- Closes a flat cable duct on the side of a welding robot's turret, against dust, spatter and knocks.
- Datum: the duct's rim, seen from outside. Its outline is two circles, radius 86 at (0, 0) and radius 78 at (104, 146), with their common tangents. The rim is 10 mm wide.
- The rim has six M4 threads: (65.5, −47.6), (−47.6, −65.5), (−65.5, 47.6), (44.9, 188.9), (146.9, 205.1), (163.1, 103.1).
- The cables inside stand up to 4 mm above the rim and move as the arm swings.
- A hose bundle passes outside; keep within 15 mm of the rim.
- 120 a year. It comes off for work on the cables.

This is a large, shallow, rounded lid at a volume that doesn't call for a mould, so it is printed in PA12 powder and painted.

It stands 12 mm high. The edge slopes in toward the top, so a hose that rubs past finds no corner. Inside it is hollow to 8 mm, which clears the cables' 4 mm. The roof is 4 mm thick and spans about 150 mm, so five ribs, 3 mm wide, run across below it. They hang down 3 mm and still leave 5 mm over the rim, 1 mm more than the cables need.

The border is 11 mm wide and covers the duct's rim. The six screw heads are sunk 8 mm, with 4 mm of nylon under each, so short M4 screws do and their heads stay below the cover's top.

The pockets for these heads reach to 1 mm from the rim's outer edge. If the cover's side only leaned in from that edge, the wall outside them would be 0.4 mm at their floor and run out to nothing 7 mm above the rim, which won't print whole and leaves a ragged edge beside the hoses. So the side stands out 1.5 mm all round. The wall is 2 mm at the floor and 1.5 mm where the slope begins, and the slope ends it at 8 mm, level with the tops of the heads. A bevel at the foot brings the side back flush with the duct, so there is no ledge for a hose to catch on.

The part in CadQuery (millimetres):

```python
"""Duct cover."""

import math
import cadquery as cq


def circle_of(pcd, count, start=0):
    """Centres of a bolt circle."""
    turns = [math.radians(start + 360 * k / count) for k in range(count)]
    return [(pcd / 2 * math.cos(t), pcd / 2 * math.sin(t)) for t in turns]


CLEAR = {3: 3.4, 4: 4.5, 5: 5.5, 6: 6.6, 8: 9, 10: 11, 12: 13.5, 16: 18}
SUNK = {3: 6.5, 4: 8, 5: 10, 6: 11, 10: 18, 12: 20}
DUCT_CAP = 12
DUCT = ((0, 0, 86), (104, -146, 78))
DUCT_CAP_BOLTS = [(x + a, y + b) for (x, y, r), start in zip(DUCT, (36, 216)) for a, b in circle_of(2 * r - 10, 4, start)[:3]]


def teardrop(z, first, second, grow=0):
    """Two circles (x, y, radius) and their common tangents."""
    a, b, ra, rb = cq.Vector(*first[:2]), cq.Vector(*second[:2]), first[2] + grow, second[2] + grow
    way = math.atan2(b.y - a.y, b.x - a.x)
    turn = math.acos((ra - rb) / (b - a).Length)

    def rim(centre, radius, angle):
        return (centre.x + radius * math.cos(angle), centre.y + radius * math.sin(angle))

    left, right = way + turn, way - turn
    return (
        cq.Workplane("XY", origin=(0, 0, z))
        .moveTo(*rim(a, ra, left))
        .threePointArc(rim(a, ra, way + math.pi), rim(a, ra, right))
        .lineTo(*rim(b, rb, right))
        .threePointArc(rim(b, rb, way), rim(b, rb, left))
        .close()
    )


def mirrored(spots):
    """A pattern as seen from the other side of its sheet."""
    return [(s[0], -s[1], *s[2:]) for s in spots]


shape = mirrored(DUCT)
# Above a bevel the side stands out 1.5 past the duct, for the wall outside the screw pockets
sections = [teardrop(z, *shape, -less).val() for z, less in ((0, 0), (1.5, -1.5), (7, -0.5), (DUCT_CAP - 1.5, 4.5), (DUCT_CAP, 14.5))]
cover = cq.Workplane(obj=cq.Solid.makeLoft(sections, True))
cover = cover.cut(teardrop(0, *shape, -11).extrude(DUCT_CAP - 4))

ribs = (
    cq.Workplane("XY", origin=(0, 0, DUCT_CAP - 7))
    .pushPoints([(0, 50 * k - 30) for k in range(5)])
    .rect(500, 3)
    .extrude(3.5)
    .intersect(teardrop(DUCT_CAP - 7, *shape, -10).extrude(3.5))
)
cover = cover.union(ribs)

result = (
    cover.copyWorkplane(cq.Workplane("XY", origin=(0, 0, DUCT_CAP)))
    .pushPoints(mirrored(DUCT_CAP_BOLTS))
    .cboreHole(CLEAR[4], SUNK[4], DUCT_CAP - 4, DUCT_CAP)
)
```
